A hollow float keeps our pool cleaner upright. It is made in two halves, and this is the rear one, which must lift 50 to 70 g under water. With less the machine tips; with more its rear wheel loses grip.

The front half is PVC and meets yours at the girth, the datum plane. There it is 66 mm across with a 0.6 mm raised rim. Two round spigots, each 6 mm long with 1° of taper, project from it toward your half. One is 61.5 mm across and continues its shell. The other is 15.3 mm across and continues a central tube, whose inside is open to the pool. The support arm ends inside the front half and never reaches yours.

The joint must keep air in for good, 3 m down in chlorinated water. Nothing limits the length behind the girth except a store carton, which leaves 65 mm. Plan for 100,000 a year.

Here the lift sets the wall, not the pressure. At 3 m the water's 0.03 MPa stresses a 4.5 mm wall by only about 0.2 MPa. The half egg, 66 mm across and about 57 mm long, displaces some 136 cm³. With a 4.5 mm wall it holds about 82 cm³ of air, and the 54 cm³ of PVC weighs 75 g, so it lifts about 61 g. A 2.5 mm wall would lift about 86 g, too much.

It is injection-moulded PVC, which cements to the front half. Two tapered sockets, 6.2 mm deep, take the spigots of shell and tube with a 0.04 mm gap, so both joints are laps rather than butted edges. A raised rim continues the one on the front half.

The central tube runs through to the tip and widens to 11.5 mm there. Open at the end, it floods and drains and traps no stray air. The core forms the hollow and both sockets in one straight draw.

The part in build123d (millimetres):

```python
"""Float rear."""

import math
from build123d import *

DRAFT = 1
GLUE_GAP = 0.04
FLOAT_L = 58
FLOAT_R = 33
FLOAT_T = 4.5
FLOAT_BORE = (10.4, 11.5)
FLOAT_FULLNESS, FLOAT_TUBE_R, FLOAT_LAP = 1.2, 9.5, 6  # the wall trims the float's lift, so that all three tyres bear under water
ARM_D = 10.6
BEAD_D = 9.7
BEAD_Z = 20


def slope(degrees):
    return math.tan(math.radians(degrees))


def outline(points, plane=Plane.XY, radius=0):
    """A closed sketch of straight lines."""
    with BuildSketch(plane) as sketch:
        Polygon(*points, align=None)
        if radius:
            fillet(sketch.vertices(), radius)
    return sketch.sketch


def turn(points, at=Plane.XY, mode=Mode.ADD):
    """Revolves (r, z) points about the normal of a plane."""
    revolve(outline(points, Plane(at.origin, x_dir=at.x_dir, z_dir=-at.y_dir)), Axis(at.origin, at.z_dir), mode=mode)


def float_flank(inset, end_r, steps=8):
    """(r, z) points on the float's egg, from the girth to the radius end_r."""
    r, length = FLOAT_R - inset, FLOAT_L - inset
    last = math.acos((end_r / r) ** FLOAT_FULLNESS)
    return [((r - 0.02 * length * math.sin(t)) * math.cos(t) ** (1 / FLOAT_FULLNESS), length * math.sin(t) ** (1 / FLOAT_FULLNESS)) for t in (last * k / steps for k in range(steps + 1))]


front = False

outer, inner = float_flank(0, FLOAT_BORE[1] / 2 + 1.8), float_flank(FLOAT_T, FLOAT_TUBE_R + 0.8)
seat, taper = ARM_D / 2 + 0.1, FLOAT_LAP * slope(DRAFT)
bore = [(seat, BEAD_Z + 0.7), (BEAD_D / 2, BEAD_Z + 0.4), (BEAD_D / 2, BEAD_Z - 0.4), (seat, BEAD_Z - 0.7), (seat + 0.2, 0)] if front else [(FLOAT_BORE[0] / 2, 0)]
with BuildPart() as part:
    with BuildSketch(Plane.XZ):
        with BuildLine():
            Spline(*outer)
            Polyline(outer[-1], (FLOAT_BORE[1] / 2, outer[-1][1] - 1), *bore, (FLOAT_TUBE_R, 0), inner[-1])
            Spline(*inner)
            Line(inner[0], outer[0])
        make_face()
    revolve(axis=Axis.Z)
    turn([(FLOAT_R - 1, 0), (FLOAT_R + 0.6, 0), (FLOAT_R + 0.58, 0.9), (FLOAT_R - 1, 2.5)])
    for inside, lap in ((FLOAT_R - FLOAT_T, FLOAT_R - FLOAT_T / 2), (seat + 0.2, (seat + FLOAT_TUBE_R) / 2 + 0.2)):
        if front:
            turn([(inside, 0), (lap, 0), (lap - taper, 0.3 - FLOAT_LAP), (lap - taper - 0.3, -FLOAT_LAP), (inside + taper / 2, -FLOAT_LAP)])
        else:
            turn([(inside - 2, 0), (lap + GLUE_GAP, 0), (lap + GLUE_GAP - taper, FLOAT_LAP + 0.2), (inside - 2, FLOAT_LAP + 0.2)], mode=Mode.SUBTRACT)

result = part.part
```
